A pipette's thumb should feel a clear stop at the end of the dose, then be able to push 3 mm further to blow out the last drop. This part is that movable stop. The datum is the lower face of a shoulder in the frame, 2 mm thick with a Ø9.1 eye; below it the bore is Ø12.5. A spring of 0.9 mm wire and Ø11.5 outside pushes the part up against the shoulder with 10 N. A Ø4 steel rod runs through it, and the rod's Ø7 collar must land 3.55 mm above the datum. The second stop is a fixed Ø8.6 face 11 mm below the datum. The thumb gives up to 35 N; 20,000 are made yearly.

Two heights decide everything here, so the ring is a precision two-plate moulding in acetal, which also slides on the steel rod without grease.

A flange, Ø12.2 by 1.5 mm, is held between spring and shoulder and follows the frame's bore with 0.15 mm a side. A Ø8.2 crown goes up through the eye to 3.55 mm, where the rod's collar lands on about 24 mm²: 1.5 MPa at 35 N.

Below the flange, a foot reaches down to −8 mm. The fixed stop is at −11, which leaves exactly the 3 mm of blow-out. The load then goes straight down the foot and does not bend the flange. At Ø8.8 under the flange the foot also centres the spring, whose inside is Ø9.7.

The whole piece is 11.55 mm tall on a bore of Ø4.3 that opens slightly downward for the core. That length keeps the thin flange square.

CAD program (CadQuery, mm):

```python
"""Stop ring."""

from math import pi
import cadquery as cq

PLAY = 0.15  # a side, where moulded pieces slide
ROOT = 0.4  # radius in moulded inside corners
VOLUME = 500
PISTON_D = 8
BLOW_OUT = 3
STROKE = round(VOLUME / (pi * PISTON_D**2 / 4), 2)
PISTON_Z = 104
RETAINER_Z = 160
RING_Z = 183
RETAINER_THREAD = (14, 1, 6)
ROD_D = 4
ROD_LOW = 42.5
PISTON_L = 54
SEAT_H = 4
RING_D = 12.2
RING_T = 1.5
CROWN_D = 8.2
GUIDE_D = 8.8
GUIDE_H = 6
ROD_Z = PISTON_Z + PISTON_L - SEAT_H
CROWN_H = ROD_Z + ROD_LOW - STROKE - RING_Z
RETAINER_TOP = RETAINER_Z + RETAINER_THREAD[2]

foot, bore = RETAINER_TOP + GUIDE_H + BLOW_OUT - RING_Z, ROD_D / 2 + PLAY
points = [
    (bore + 0.11, foot), (GUIDE_D / 2 - 0.1, foot), (GUIDE_D / 2, -RING_T), (RING_D / 2, -RING_T), (RING_D / 2, 0),
    (CROWN_D / 2, 0), (CROWN_D / 2 - 0.06, CROWN_H), (bore, CROWN_H),
]
inside_corners = (
    cq.selectors.NearestToPointSelector((GUIDE_D / 2, -RING_T, 0))
    + cq.selectors.NearestToPointSelector((CROWN_D / 2, 0, 0))
)
section = cq.Sketch().polygon(points + points[:1]).vertices(inside_corners).fillet(ROOT)

ring = cq.Workplane("XZ").placeSketch(section).revolve(360, (0, 0, 0), (0, 1, 0))

result = ring
```
